An ash drawer needs a folding pull for two fingers. It stands upright against the stove in use, and swings forward until level to carry the full tray.

Datum: the pivot, a level axis through two ears on the drawer's front. The ears' inner faces are 22 mm apart, their outer faces 25 mm, and each has a 3.2 mm hole. The drawer's front lies 6.5 mm behind the axis, the face of the plate that joins the ears 5 mm behind it, the stove's round wall 10 mm behind it.

Two stops at the ears' feet have their upper faces 11.5 mm below the axis. They reach inward to 6.5 mm from the middle, and forward to 7.5 mm in front of the axis. The pull must land on them when level, and stay upright by itself.

Take 20 N downward at the tip when level; more would tip the empty stove. It gets warm and is used daily, so a silicone sleeve, 4.6 mm in outside diameter, is moulded over all but the last 30 mm of wire at each end. Yearly quantity: 50,000.

One length of 3 mm wire makes pivot, legs and grip, with no separate pin. Its ends point outward through the ears. The bender leaves the loop a few degrees too open, so once squeezed in, its shoulders press on the ears. That keeps it in the holes and gives the friction that holds it upright.

The legs are cranked 10 mm forward of the pivot. When the loop is level they lie 10 mm below it, and their undersides land on the stops at 11.5 mm. The middle of the wire reaches 111 mm from the pivot, and the loop is about 42 mm wide inside at the top, 40 mm within the sleeve. Two fingers need about 40 mm side by side; with nearly parallel legs the loop would have only 26 mm, room for one. So the legs spread from 25 mm above the pivot, and below that stay close enough together to swing between the ears. The model below lacks the sleeve.

At 20 N the bending arm from the stops is 103 mm, so each leg sees 20 × 103 / (2 × 2.65) = 390 MPa. Soft 304 yields near 200 MPa; half-hard 301 spring stainless holds. The cranks have an inside radius of only 1.5 mm, so the first loops need a look for cracks.

CAD program (CadQuery, mm):

```python
"""Drawer handle."""

import math

import cadquery as cq

WIRE_D = 3
LOOP_OUT = 10
# Clear of the ears, the legs spread to make room for two fingers
LOOP = [(18, 0, 0), (9.1, 0, 0), (8, -LOOP_OUT, -5), (10.9, -LOOP_OUT, 25), (22, -LOOP_OUT, 84.2)]
LOOP_BENDS = [3, 3, 60]


def bent_wire(points, radii):
    """Edges of a polyline with an arc of the given radius at each inner point."""
    pts = [cq.Vector(*p) for p in points]
    edges = []
    start = pts[0]
    for before, corner, after, r in zip(pts, pts[1:], pts[2:], radii):
        u = (before - corner).normalized()
        v = (after - corner).normalized()
        half = u.getAngle(v) / 2
        arc_start = corner + u * (r / math.tan(half))
        arc_mid = corner + (u + v).normalized() * (r / math.sin(half) - r)
        arc_end = corner + v * (r / math.tan(half))
        edges.append(cq.Edge.makeLine(start, arc_start))
        edges.append(cq.Edge.makeThreePointArc(arc_start, arc_mid, arc_end))
        start = arc_end
    edges.append(cq.Edge.makeLine(start, pts[-1]))
    return edges


def loop_path():
    mirrored = [(-x, y, z) for x, y, z in reversed(LOOP)]
    top = cq.Edge.makeTangentArc(
        cq.Vector(*LOOP[-1]),
        cq.Vector(*LOOP[-1]) - cq.Vector(*LOOP[-2]),
        cq.Vector(*mirrored[0]),
    )
    return cq.Wire.assembleEdges(
        bent_wire(LOOP, LOOP_BENDS) + [top] + bent_wire(mirrored, LOOP_BENDS[::-1])
    )


path = loop_path()
d = WIRE_D

result = cq.Workplane("ZY", origin=LOOP[0]).circle(d / 2).sweep(path, transition="transformed")
```
